Under a drone's pan motor hang two upright cheek plates that carry the camera's roll track. Design the piece between motor and cheeks. Datum: the pan axis, with z = 0 at the motor's lower face and x forward.

- Motor: 84 mm across, four M3 threads 7 mm deep on a 30 mm circle at 45 degrees, reached from below.
- Cheeks: inner faces at x ±20. Each has two 3.4 mm holes at y ±22, z −4, and is 3 mm thick.
- A 4 mm cable and its plug, 7 × 3.2, come down the axis through a rubber grommet made for a 16 mm bore. The slip ring's shaft, 8.2 mm across, ends at z −4.1, where the grommet grips and turns it.
- Load: 90 N hanging in a 3 g landing, and 1 N·m of pan torque.
- The cheeks must stay parallel, as rollers run between them. Lower down, four stacks are clamped between the cheeks, each a 26 mm spacer with a 6 mm roller and a 1 mm shim ring at either end: 40 mm in all.
- Outdoors, dry. 60 a year.

Parallel cheeks need two accurate end faces, so this is a milled 6061 block, 40 × 60 × 8 mm. The 40 mm length sets the cheeks' distance at the top directly, with no shims. The roller stacks set it lower down, so the block's length must match theirs to keep the cheeks parallel.

The 8 mm thickness comes from the screws in the end faces: an M3 thread in the middle leaves 2.5 mm of metal above and below. Each thread is 8.5 mm deep. Strength is no issue, as four screws share the 90 N at about 23 N each.

Width is 60 mm, which leaves 8 mm outside the cheek screws. Four 3.4 mm holes take the motor's screws from below, and the 16 mm centre bore takes the grommet. Two pockets, 14 × 10 mm, remove metal between the ends of the opposite threads.

The model, in CadQuery:

```python
"""Carriage. Here z = 0 is its underside; the motor's lower face is at z = 8."""

import math
import cadquery as cq

SIDES = (-1, 1)  # rear and front along x, right and left along y
CLEAR = {2.5: 2.9, 3: 3.4, 4: 4.5}
PITCH = {2.5: 0.45, 3: 0.5, 4: 0.7, 6: 1}
GIMBAL_PCD = 30
ARC_T = 2
ARC_GAP = 30
ROLLER_W = 6
ROLLER_COLLAR = (6, 4.1, 1)
ROLLER_GAP = ARC_GAP + ARC_T - ROLLER_W
CARRIAGE, CARRIAGE_SCREW_Y, CARRIAGE_THREAD = (ROLLER_GAP + 2 * (ROLLER_W + ROLLER_COLLAR[2]), 60, 8), 22, 8.5
LOOM_BORE = 16


def polar(r, angle):
    return r * math.cos(math.radians(angle)), r * math.sin(math.radians(angle))


def bolt_circle(d):
    return [polar(d / 2, 45 + 90 * k) for k in range(4)]


def rod(at, along, d, length):
    return cq.Workplane(cq.Plane(origin=at, normal=along)).circle(d / 2).extrude(length)


def tapped(at, along, d, depth):
    """A blind thread, drilled three pitches deeper."""
    return rod(at, along, d, depth).union(rod(at, along, d - PITCH[d], depth + 3 * PITCH[d]))


length, width, height = CARRIAGE
pockets = (
    cq.Workplane("XY")
    .pushPoints([(0, -CARRIAGE_SCREW_Y), (0, CARRIAGE_SCREW_Y)])
    .rect(14, 10)
    .extrude(height)
    .edges("|Z")
    .fillet(3.5)
)
p = (
    cq.Workplane("XY")
    .box(length, width, height, centered=(True, True, False))
    .edges("|Z")
    .fillet(2)
    .faces(">Z")
    .workplane(origin=(0, 0, 0))
    .hole(LOOM_BORE)
    .pushPoints(bolt_circle(GIMBAL_PCD))
    .hole(CLEAR[3])
    .cut(pockets)
)
for sx in SIDES:
    for sy in SIDES:
        p = p.cut(tapped((sx * length / 2, sy * CARRIAGE_SCREW_Y, height / 2), (-sx, 0, 0), 3, CARRIAGE_THREAD))

result = p
```
